We need a cover that keeps grass and grit out of a coil spring. Four such springs carry the floating outer shell of a robotic mower, so we need 120,000 a year.

Heights are from the spring's seat. The spring is 23 mm across and 30 mm long. Round its foot stands a collar, 29 mm across and 6 mm high. On top sits a plastic tip whose flange is 29 mm across and 2.6 mm thick, with its lower face at 30 mm. Below the flange the tip is 26.6 mm across down to 24 mm.

The tip leans up to 17° about a point at 11 mm, and can rise by 4 mm. The cover must follow without adding much stiffness and stay on at both ends. Free room is 38 mm across at the seat, widening to 52 mm at 29 mm. It lives outdoors in sun and rain.

The boot has to bend with the post for years outdoors, so I choose EPDM, which stands ozone and weather. It is pressed between two mould halves round a core, and stretches off that core afterwards.

Six folds at a pitch of 4 mm swing between 31.6 and 37 mm outside diameter. With sloping walls about 1 mm thick (1.8 to 2 mm measured along the radius) they open on one side and close on the other when the post leans, and they give the 4 mm of lift.

No clips are needed. The foot has a bore of 27.4 mm and goes over the 29 mm collar, a stretch of 6%. The head has a groove 28 mm across and 2.6 mm high for the tip's flange. A lip above it, with a 24 mm bore, reaches 2.5 mm in over the flange, so the head is buttoned on. Between the two ends the narrowest bore is 28 mm, which clears the upright spring by 2.5 mm all round.

The model, in FreeCAD:

```python
"""Post boot."""

import FreeCAD as App
import Part
from FreeCAD import Vector

POST_SPRING_L = 30
BOOT_CUFF_D = 28
BOOT_R = 18.5
BOOT_RIBS = 6
BOOT_GRIP_D, BOOT_LIP_D, BOOT_LIP = 27.4, 24, 1.5  # a boot's foot is stretched over its seat, and its head buttons over the tip's flange


def turned(profile):
    """A profile of (radius, z), turned about z."""
    points = [Vector(r, 0, z) for r, z in profile]
    face = Part.Face(Part.makePolygon(points + points[:1]))
    return face.revolve(Vector(0, 0, 0), Vector(0, 0, 1), 360)


TIP_Z = POST_SPRING_L
TIP_FLANGE = 2.6
BOOT_WALL = 1.8


def boot_profile(depth=0):
    cuff, pitch = BOOT_CUFF_D / 2 + BOOT_WALL, (TIP_Z - 6) / BOOT_RIBS
    folds = [p for k in range(BOOT_RIBS) for p in ((BOOT_R - depth * 1.1, 5 + pitch * (k + 0.4)), (BOOT_R - depth * 1.1, 5 + pitch * (k + 0.6)), (cuff - depth, 5 + pitch * (k + 1)))]
    return [(cuff - depth, 0), (cuff - depth, 5), *folds, (cuff - depth, TIP_Z + TIP_FLANGE + BOOT_LIP)]


grip, groove, lip, top = BOOT_GRIP_D / 2, BOOT_CUFF_D / 2, BOOT_LIP_D / 2, TIP_Z + TIP_FLANGE
inside = [(grip, 0), (grip, 4.7), *boot_profile(BOOT_WALL)[2:-1], (grip, TIP_Z - 0.5), (grip, TIP_Z), (groove, TIP_Z), (groove, top), (lip, top), (lip, top + BOOT_LIP)]
boot = turned(boot_profile() + inside[::-1])

result = boot
Part.show(result)
```
